On the nose of our spraying drone sit a pilot's camera and a range sensor, and they need a shared case. The datum is the level line through its two M3 screws, which come from behind, 22 mm to each side of the middle.

The camera is 26 × 26 × 10 mm, centred 17 above the line. Its 22 mm lens barrel stands 6 mm forward of the body. The sensor is 32 wide, 18 high and 19.5 deep, centred 5.5 below the line. Its face, 28 × 15 with 5 mm corner radii, stands 3.5 mm forward. A back plate, 56 wide and reaching from 34 above to 19 below, closes the rear, and pegs on it press the camera forward.

Both units go in from behind and look straight ahead. The case gets sprayed and hosed. We build 100 drones a year.

With everything loaded from the rear, the case can be one piece with a closed front. It follows the back plate's outline, 56 × 53 mm, and is 22 mm deep: 19.5 for the sensor and 2.5 of front wall.

Each unit has a pocket with 0.3 mm of play, and the two run into each other. The front openings have the same play, a circle for the lens and an oblong for the sensor, so the bodies stop against the wall and only their faces show. Those gaps aren't watertight, and nor is the bare joint between the case's rear face and the back plate, so sealant must close them all.

Beside the camera, two blind pockets of 10 × 25 mm take out what would be solid lumps, and leave walls of 2.2 to 2.5 mm. The screws meet 4 mm holes, 8 deep, for heat-set M3 inserts, as a thread in plastic wears with refitting.

A hundred a year doesn't pay for a mould, so it is printed in PA12.

The part in FreeCAD (millimetres):

```python
"""Camera housing. z = 0 is the level line through the screws, and the front looks toward -y.
The rear face lies at y = -5: the back plate, 2 thick, the pad behind it, 2.2 thick, and a gasket squeezed to 0.8 reach from there to y = 0."""

import FreeCAD as App
import Part
from FreeCAD import Vector

NOSE_W = 56
NOSE_UP = 34
NOSE_DOWN = 19
NOSE_PAD = 3
NOSE_BACK = 2
NOSE_DEPTH = 22
NOSE_BOLT = 22
LENS_Z, LENS_D, RANGER_Z, RANGER = 17, 22, -5.5, (28, 15)
SIDES = (1, -1)


def hole(d, at, along, depth):
    return Part.makeCylinder(d / 2, depth, Vector(*at), Vector(*along))


def brick(x, y, z):
    """A box between two values on each axis."""
    return Part.makeBox(x[1] - x[0], y[1] - y[0], z[1] - z[0], Vector(x[0], y[0], z[0]))


def window(x, z, w, h, y):
    """A box w wide and h high, centred on x and z, between two values of y."""
    return brick((x - w / 2, x + w / 2), y, (z - h / 2, z + h / 2))


def round_corners(box, radius):
    """Fillet the edges of a box that run along y."""
    return box.makeFillet(radius, [e for e in box.Edges if e.BoundBox.YLength > 1])


NOSE_REAR = -NOSE_PAD - NOSE_BACK
NOSE_FRONT = NOSE_REAR - NOSE_DEPTH
CAMERA_W = 26
RANGER_BODY = (32, 18)

housing = brick((-NOSE_W / 2, NOSE_W / 2), (NOSE_FRONT, NOSE_REAR), (-NOSE_DOWN, NOSE_UP))
housing = round_corners(housing, 2.5)
front_edges = [e for e in housing.Edges if abs(e.CenterOfMass.y - NOSE_FRONT) < 0.001]
housing = housing.makeChamfer(1, front_edges)

# pockets
pocket_y = (NOSE_FRONT + 2.5, NOSE_REAR)
cuts = [
    window(0, LENS_Z, CAMERA_W + 0.6, CAMERA_W + 0.6, pocket_y),
    window(0, RANGER_Z, RANGER_BODY[0] + 0.6, RANGER_BODY[1] + 0.6, pocket_y),
    window(20.5, 19, 10, 25, pocket_y),
    window(-20.5, 19, 10, 25, pocket_y),
]

# openings for the lens and the ranger
cuts.append(hole(LENS_D + 0.6, (0, 0, LENS_Z), (0, -1, 0), -NOSE_FRONT))
ranger = window(0, RANGER_Z, RANGER[0] + 0.6, RANGER[1] + 0.6, (NOSE_FRONT, 0))
cuts.append(round_corners(ranger, 5.3))

for s in SIDES:
    cuts.append(hole(4, (s * NOSE_BOLT, NOSE_REAR, 0), (0, -1, 0), 8))  # for M3 inserts

for c in cuts:
    housing = housing.cut(c)

result = housing.removeSplitter()
Part.show(result)
```
